- Moving beam of a hand-pushed crane. A trolley runs inside it, out of the dust.
- Datum: middle of the length, underside.
- Hangers at x = ±1,100 mm hold it between cheeks 65 mm apart, and hook under it from 12.5 mm either side of the centre line outward.
- Trolley: four wheels, 50 mm diameter and 14 mm wide, centred 17 mm either side; axles 52 mm long. A 12 mm blade hangs out below, guided by 16 mm rollers between the running faces.
- Two hose carriers slide on the same running faces. Their shoes are 40 mm wide and 8 mm high, and their necks, 17 mm wide, pass down between the faces.
- End stops at x = −1,320 and 1,040 mm, each held by an M8 cross bolt 32 mm up and an M8 screw from above. A hose strap's M8 cross bolt sits at x = 1,320 mm, 12 mm up.
- Load: 1,070 N from the trolley, anywhere along its travel.
- Needed: 100 a year.

Wheels that run inside need a box with a slot below. The slot must pass the hose carriers' 17 mm necks and the 16 mm rollers. At 18 mm it leaves the necks 1 mm of play and the rollers 2 mm. Each lip then starts 9 mm from the centre, and the wheel's tread, from 10 to 24 mm, lies fully on it. Inside, the section is 58 mm wide and 53 mm high. That leaves 3 mm at the axle ends and 3 mm over the wheels, so the trolley can't jump.

With a 3.5 mm wall the section has about 370,000 mm⁴. The trolley in mid span gives 1.07 × 2.2/4 = 0.59 kN m, or 52 MPa, and 3.1 mm of sag.

A press brake can't make this shape, because its punch can't reach the last corners past the lips. So the profile is roll-formed from coil in one 2,700 mm length. The bolt holes are 9 mm, and none lies more than 60 mm inside a hanger, so they stay away from the highest bending.

CAD program (CadQuery, mm):

```python
"""Bridge track."""

import cadquery as cq

CLEAR = {4: 4.5, 5: 5.5, 6: 6.6, 8: 9, 10: 11, 12: 13.5}  # ISO 273 clearance holes
TRACK_L, TRACK_W, TRACK_H, TRACK_T, TRACK_SLOT = 2700, 65, 60, 3.5, 18
STOP_X = (-1320, 1040)  # carriers pass under the second stop and park beyond it
END_BOLT_X, END_BOLT_Z = 1320, 12  # bolt of the hose's end strap
STOP_BOLT_Z = 32

bore = (
    cq.Workplane("XY", origin=(0, 0, TRACK_H / 2))
    .box(TRACK_L, TRACK_W - 2 * TRACK_T, TRACK_H - 2 * TRACK_T)
    .edges("|X")
    .fillet(TRACK_T)
)
slot = cq.Workplane("XY").box(TRACK_L, TRACK_SLOT, 4 * TRACK_T)

cross_bolts = (
    cq.Workplane("XZ")
    .pushPoints([(x, STOP_BOLT_Z) for x in STOP_X] + [(END_BOLT_X, END_BOLT_Z)])
    .circle(CLEAR[8] / 2)
    .extrude(TRACK_W, both=True)
)
top_bolts = (
    cq.Workplane("XY", origin=(0, 0, TRACK_H))
    .pushPoints([(x, 0) for x in STOP_X])
    .circle(CLEAR[8] / 2)
    .extrude(2 * TRACK_T, both=True)
)

result = (
    cq.Workplane("XY", origin=(0, 0, TRACK_H / 2))
    .box(TRACK_L, TRACK_W, TRACK_H)
    .edges("|X")
    .fillet(2 * TRACK_T)
    .cut(bore)
    .cut(slot)
    .cut(cross_bolts)
    .cut(top_bolts)
)
```
